Two of these stand upright in a quadcopter's nose, 19.2 mm apart inside, and hold the camera between them. Sizes are in mm, measured ahead of the frame's centre and up from the bottom plate's top face.

- Bottom plate: a slot 2.7 wide, from 74.65 to 80.05 ahead, through 2.5.
- Top plate: underside at 25, front edge at 78.3, 2.5 thick. Blind pockets 2.7 wide and 1.4 deep, centred 64.75 and 42.6 ahead, 4.2 and 3.5 long. Cable ties pass through it at centres 48, 54 and 60 ahead.
- Posts beside the plate leave 2.65 for its thickness.
- Camera: 19 square, M2 side screws, 7 of body ahead of them, tilting 0 to 45 degrees.

The plate must stand alone until the top plate comes down, and lift out by hand. Inside corners need 0.8 radius. The shop cannot cut carbon-fibre sheet yet; fit-check sets may come first. 10,000 a year.

The posts and slots settle the thickness: 2.5 mm sheet, routed. Flight plates are carbon-epoxy; the shop cuts phenolic laminate for fit checks now.

The camera's corner swings on √(7² + 9.5²) = 11.8 mm. With the pivot 13 mm up there are 12 mm to the top plate, so it clears by 0.2 mm, less the screws' play. From there a 2.2 mm slot runs 3.6 mm forward and up, for shorter cameras.

No screws hold the plate. A tab 2.3 mm deep drops into the bottom slot, and two 1.2 mm tabs enter the pockets above. A horn hooks in front of the top plate's edge with 0.3 mm to spare. The foot reaches back to 69.5 mm, behind the plate's centre of mass, so it stands by itself.

Round reliefs of 0.8 mm radius beside the tabs let the shoulders seat. The top edge dips 1.7 mm where the cable ties pass.

CAD program (FreeCAD, mm):

```python
"""Side plate, drawn flat: x runs backward from the frame's centre, so places ahead of it are negative; y runs up from the bottom plate's top face."""

import math
import FreeCAD as App
import Part
from FreeCAD import Vector

PLATE_T = 2.5  # top, bottom and side plates
ARM_T = 5
CLAMP_T = 2
EDGE = 0.3  # chamfer on both faces of every outline
CORNER_R = 0.8  # least inside radius
SHORT_L = 18
LONG_L = SHORT_L + ARM_T + CLAMP_T
M2_CLEAR = 2.2
FOOT_TAB = (-80, -74.7)  # drops into a slot of the bottom plate
FOOT_TAB_H = PLATE_T - 0.2
TOP_TABS = [(-66.5, -63), (-44, -41.2)]  # in blind pockets of the top plate, clear of its countersinks
TOP_TAB_H = 1.2
TAB_R = 0.5  # lead-in at the tabs' ends
HORN_Y = -78.6
HEEL_Y = -69.5  # behind the centre of mass, so the plate stands until the top plate traps it
DIP_H = LONG_L - 1.7
RELIEF = None  # in place of a radius: a half circle into the plate, up to the next corner
# reliefs let the shoulders seat beside the tabs and the horn
SIDE = [(HORN_Y, LONG_L, 0), (HORN_Y, LONG_L + 3, 0.5), (-85.6, 22.8, 16), (-88.8, 15.5, 0.8), (-78.4, 9.6, 0.8), (-80.4, 3.4, 2), (-83, 1, 0.8), (-83, 0, 0),
        (FOOT_TAB[0] - 2 * CORNER_R, 0, RELIEF), (FOOT_TAB[0], 0, 0), (FOOT_TAB[0], -FOOT_TAB_H, TAB_R),
        (FOOT_TAB[1], -FOOT_TAB_H, TAB_R), (FOOT_TAB[1], 0, RELIEF), (FOOT_TAB[1] + 2 * CORNER_R, 0, 0),
        (HEEL_Y, 0, 0), (HEEL_Y, 1.5, 1), (-73.4, 5.2, 2), (-68.3, 17.3, 2.5), (-45.3, 20.1, 1.5), (TOP_TABS[1][1], LONG_L - 0.5, 1),
        (TOP_TABS[1][1], LONG_L + TOP_TAB_H, TAB_R), (TOP_TABS[1][0], LONG_L + TOP_TAB_H, TAB_R),
        (TOP_TABS[1][0], LONG_L, RELIEF), (TOP_TABS[1][0] - 2 * CORNER_R, LONG_L, 0),
        (-46.6, LONG_L, 0), (-47.6, DIP_H, 1), (TOP_TABS[0][1], DIP_H, 1),
        (TOP_TABS[0][1], LONG_L + TOP_TAB_H, TAB_R), (TOP_TABS[0][0], LONG_L + TOP_TAB_H, TAB_R),
        (TOP_TABS[0][0], LONG_L, RELIEF), (TOP_TABS[0][0] - 2 * CORNER_R, LONG_L, 0),
        (HORN_Y + 2 * CORNER_R, LONG_L, RELIEF)]
PIVOT = (-73.6, 13)  # the camera's M2 screw: here its corners swing under the top plate from 0 to 45 degrees
PIVOT_TRAVEL, PIVOT_ANGLE = 3.6, -28  # the slot runs forward and up from there, for shorter cameras


def contour(corners):
    """A face inside corners (x, y, radius), counterclockwise: straight lines, and an arc in each corner."""
    spots = [Vector(x, y, 0) for x, y, _ in corners]
    turns = []
    for k, (_, _, radius) in enumerate(corners):
        if not radius:
            turns.append((spots[k], spots[k], spots[k]))
            continue
        back = (spots[k - 1] - spots[k]).normalize()
        ahead = (spots[(k + 1) % len(spots)] - spots[k]).normalize()
        half = back.getAngle(ahead) / 2
        leg = radius / math.tan(half)
        middle = (back + ahead).normalize() * (radius / math.sin(half) - radius)
        turns.append((spots[k] + back * leg, spots[k] + middle, spots[k] + ahead * leg))

    edges = []
    for k, (start, middle, end) in enumerate(turns):
        last = turns[k - 1][2]
        if corners[k - 1][2] is RELIEF:
            top = (last + start) * 0.5 + Vector(last.y - start.y, start.x - last.x, 0) * 0.5
            edges.append(Part.Arc(last, top, start).toShape())
        else:
            edges.append(Part.LineSegment(last, start).toShape())
        if corners[k][2]:
            edges.append(Part.Arc(start, middle, end).toShape())
    return Part.Face(Part.Wire(edges))


def rims(plate):
    """The edges of both faces of a plate."""
    return [e for e in plate.Edges if abs(e.CenterOfMass.z - PLATE_T / 2) > PLATE_T / 4]


plate = contour(SIDE).extrude(Vector(0, 0, PLATE_T))
plate = plate.makeChamfer(EDGE, rims(plate))

angle = math.radians(PIVOT_ANGLE)
along = Vector(math.cos(angle), math.sin(angle), 0)
across = Vector(-math.sin(angle), math.cos(angle), 0) * (M2_CLEAR / 2)
rear = Vector(PIVOT[0], PIVOT[1], 0)
front = rear - along * PIVOT_TRAVEL
slot = Part.Wire([
    Part.Arc(rear - across, rear + along * (M2_CLEAR / 2), rear + across).toShape(),
    Part.LineSegment(rear + across, front + across).toShape(),
    Part.Arc(front + across, front - along * (M2_CLEAR / 2), front - across).toShape(),
    Part.LineSegment(front - across, rear - across).toShape(),
])
plate = plate.cut(Part.Face(slot).extrude(Vector(0, 0, PLATE_T)))

result = plate
Part.show(result)
```
